Design the board of a bookcase's top shelf. It carries 15 kg of books, and 1.5 times that without damage, in heated rooms where humidity swings with the seasons. Its top and colour must match oak parts around it.

Depths are from the wall, heights from the shelf's top.
- The side frames' inner faces are 824 mm apart and touch the board's ends.
- A front lip is glued on for good. Its upright face is at depth 202 mm, and its ledge, 15 mm down, reaches 10 mm under the board.
- A back rail, also glued, has its front face at depth 25 mm, with a groove 8 mm high and 7 mm deep that starts level with the shelf's top.
- Under each end a solid-wood cleat, 30 mm wide, runs from front to back. It is glued on and held by two 4 mm screws that enter 11 mm, 15 mm from the board's end, at depths 58 and 106 mm.

Lip and rail stiffen the long edges. Quantity: 3,000 a year.

The cleats decide the material. They are glued across the board, and solid oak here would swell and shrink by nearly 2 mm between lip and rail and split or tear the glue. Plywood stays put, and an oak veneer matches the rest. At 15 mm it fills the step above the lip's ledge, so the top is flush.

At the back a tongue 7.7 mm thick and 6.5 mm long enters the groove, with 0.3 mm of play in height and 0.5 mm at the bottom for glue. It is level with the board's top, so the joint shows as one line. The front edge is left square for the lip.

Four 2.8 mm pilots, 12 mm deep, guide the cleat screws and leave 3 mm of board above them. Tongue and pilots are all cut from the underside, so the board is routed from sheet in one set-up, face down. The finished size is 824 x 183.5 mm.

CAD program (CadQuery, mm):

```python
"""Panel 1."""

import cadquery as cq

WIDTH, DEPTH, HEIGHT = 900, 406, 1700
SHELF_PITCH, TOP_SHELF = 325, 1505
LEVELS = {n: TOP_SHELF - (n - 1) * SHELF_PITCH for n in range(1, 6)}  # shelf tops; shelf 1 is the highest
LEFT, RIGHT = 1, -1  # the way a frame's inner face looks along x
HANDS = {"left": LEFT, "right": RIGHT}
FRAME_T, TOP_DEPTH = 38, 200
POST_FOOT, POST_TOP = 30, 60  # the posts widen upward
SPAN = WIDTH - 2 * FRAME_T
FRONT_SET, REAR_SET = 12, 10  # behind the front post's edge, before the rear post's
PANEL_T = 15
LIP_TOP = 10
RAIL_T = 15
GROOVE_W = 8
TONGUE_L = 6.5
TONGUE_PLAY = 0.3
CLEAT_W = 30
CLEAT_H = 25
FRONT_BOLT = 35  # from the front joint, beyond the dowels' ends
SCREW_PILOT = 2.8
PILOT_DEPTH = 12
SCREW_END = 30
PAD_H = 5
BOLT_DROP = PANEL_T + CLEAT_H / 2


def rise(z):
    return (z - PAD_H) / (HEIGHT - PAD_H)


def front(z):
    return -DEPTH + (DEPTH - TOP_DEPTH) * rise(z)


def post(z):
    return POST_FOOT + (POST_TOP - POST_FOOT) * rise(z)


def bolts(n):
    """How far back a shelf's bolts lie: one in the middle of the rear post, one in the rung."""
    z = LEVELS[n] - BOLT_DROP
    return -round(post(z) / 2), round(front(z) + post(z) + FRONT_BOLT)


def shelf_front(n):
    return round(front(LEVELS[n]) + FRONT_SET)


def screws(n):
    """How far back a cleat's screws lie: two in a short one, three in a long one."""
    rear, fore = bolts(n)
    ends = [rear - SCREW_END, fore + SCREW_END]
    return ends + [sum(ends) / 2] * (n > 3)


n = 1

fore, shoulder = shelf_front(n) + LIP_TOP, -REAR_SET - RAIL_T
tip, tongue = shoulder + TONGUE_L, GROOVE_W - TONGUE_PLAY
panel = (
    cq.Workplane("YZ")
    .polyline([(fore, 0), (fore, -PANEL_T), (shoulder, -PANEL_T), (shoulder, -tongue), (tip, -tongue), (tip, 0)])
    .close()
    .extrude(SPAN / 2, both=True)
)
pilots = (
    cq.Workplane("XY", origin=(0, 0, -PANEL_T))
    .pushPoints([(side * (SPAN - CLEAT_W) / 2, y) for side in HANDS.values() for y in screws(n)])
    .circle(SCREW_PILOT / 2)
    .extrude(PILOT_DEPTH)
)

result = panel.cut(pilots)
```
